- Purpose: carries one lift arm and one cradle lever of a mower's cutting head, both swinging on it.
- Datum: outer face of the frame's lug; distances run inward.
- Lug: 0 to 8, bore 20.02, with two M6 threads 21 from the axis, on opposite sides.
- Lever 12.1 to 20.1 and arm 22.7 to 30.7, each with a bronze bush of 20.05 bore.
- A thrust washer ends at 33. There a keeper disc of 36 diameter closes the pivot. Its M10-threaded neck, 14 diameter and 12 long, points outward and must lie within the pin, because drive belts pass close to the disc.
- An M10 × 35 bolt draws the keeper up from outside; it is tightened to 35 Nm, which gives 20 kN.
- A track runs 20 outside the lug.
- Load: up to 4.5 kN across the axis at the arm's middle, when the head drops.
- Grease, dust, rain; 400 a year.

The pin is a cantilever from the lug, and it must be hollow for the keeper's bolt. I turn it from C45 and plate it.

The shank is 19.95 mm in diameter and 33 mm long, to end level with the thrust washer. A bore of 10.5 mm passes the M10 bolt. At the free end it widens to 14.2 mm over 12.5 mm, so the keeper's neck sinks in and only its disc stands out toward the belts.

The worst section is at the lug's inner face: 4.5 kN × 18.7 mm = 84 Nm on a section modulus of 720 mm³, or 117 MPa. The keeper's bolt, at 20 kN, presses the pin with 88 MPa more. The sum of 205 MPa is about two thirds of the yield strength. At the widened bore the lever is only about 6 mm, so the thinner wall does no harm.

A flange of 56 × 5 mm bears on the lug. Two M6 screws through it stop the pin from turning, so wear stays in the bushes. With the bolt's head it stands 11.4 mm out, clear of the track.

CAD program (build123d, mm):

```python
"""Pivot pin. z runs inward from the flange's outer face, so the lug's outer face lies at z = 5; the _Y values, PIN_END and PIN_FACE are measured from the mower's middle."""

import math
from build123d import *

DOWN = (0, 0, -1)


def facing(point, direction, x_dir=None):
    """A place whose z axis has that direction."""
    return Location(Plane(point, x_dir=x_dir or ((0, 1, 0) if abs(direction[1]) < 0.5 else (1, 0, 0)), z_dir=direction))


LUG_T = 8
PIN_BOLT_R = 21
PIN_FLANGE = 5
THRUST_T = 1.5
BUSH_FLANGE = 1.8
PIVOT_PLAY = 0.8  # at each thrust face, so that frame, cradle and head go into each other as they are welded
KEEPER_NECK = 14
KEEPER_L = 12
ARM_Y = 353
ARM_T = 8
CRADLE_Y = ARM_Y + ARM_T + BUSH_FLANGE + PIVOT_PLAY
PIVOT_LUG_Y = CRADLE_Y + ARM_T + BUSH_FLANGE + PIVOT_PLAY + THRUST_T
PIN_END, PIN_FACE = ARM_Y - PIVOT_PLAY - THRUST_T, PIVOT_LUG_Y + LUG_T + PIN_FLANGE


def outline(points, radius=0):
    """A polygon with rounded corners; a third number in a point is that corner's own radius."""
    corners = [(Vector(p[0], p[1]), p[2] if len(p) > 2 else radius) for p in points]
    if sum(a[0].cross(b[0]).Z for a, b in zip(corners, corners[1:] + corners[:1])) < 0:
        corners.reverse()
    turns = []
    for (before, _), (here, r), (after, _) in zip(corners[-1:] + corners, corners, corners[1:] + corners[:1]):
        back, on = (before - here).normalized(), (after - here).normalized()
        half = math.radians(back.get_angle(on)) / 2
        reach = r / math.tan(half)
        turns.append((here + back * reach, here + (back + on).normalized() * (r / math.sin(half) - r) if r else None, here + on * reach))
    edges = []
    for (start, middle, end), following in zip(turns, turns[1:] + turns[:1]):
        if middle is not None:
            edges.append(Edge.make_three_point_arc(start, middle, end))
        if (following[0] - end).length > 1e-5:
            edges.append(Edge.make_line(end, following[0]))
    return Face(Wire(edges))


def spin_round(profile, mode=Mode.ADD):
    """Revolves a profile of (radius, z) about z."""
    revolve(Plane.XZ * outline(profile), Axis.Z, mode=mode)


def turned(steps, bores=(), start=0, chamfer=0.5):
    """Revolves steps and bores, each (diameter, z at its end), with a lead-in at both ends, outside and inside."""
    def contour(rows, way):
        ends = [start, *(z for _, z in rows)]
        points = [p for (d, z), z0 in zip(rows, ends) for p in ((d / 2, z0), (d / 2, z))]
        (r0, z0), (r1, z1) = points[0], points[-1]
        return [(r0 - way * chamfer, z0), (r0, z0 + chamfer), *points[1:-1], (r1, z1 - chamfer), (r1 - way * chamfer, z1)]
    spin_round(contour(steps, 1) + (contour(bores, -1)[::-1] if bores else [(0, steps[-1][1]), (0, start)]))


CLEARANCE = {3: 3.4, 4: 4.5, 5: 5.5, 6: 6.6, 8: 9, 10: 11, 12: 13.5}


def blind_hole(d, depth, at, direction):
    """A drilled hole that enters at a point, and ends in the drill's point."""
    profile = [(0, 0), (d / 2, 0), (d / 2, depth), (0, depth + d / 2 * math.tan(math.radians(31)))]
    revolve(facing(at, direction) * (Plane.XZ * outline(profile)), Axis(at, direction), mode=Mode.SUBTRACT)


with BuildPart() as pin:
    turned([(56, PIN_FLANGE), (19.95, PIN_FACE - PIN_END)], [(10.5, PIN_FACE - PIN_END)])
    blind_hole(KEEPER_NECK + 0.2, KEEPER_L + 0.5, (0, 0, PIN_FACE - PIN_END), DOWN)
    with PolarLocations(PIN_BOLT_R, 2):
        Hole(CLEARANCE[6] / 2)

result = pin.part
```
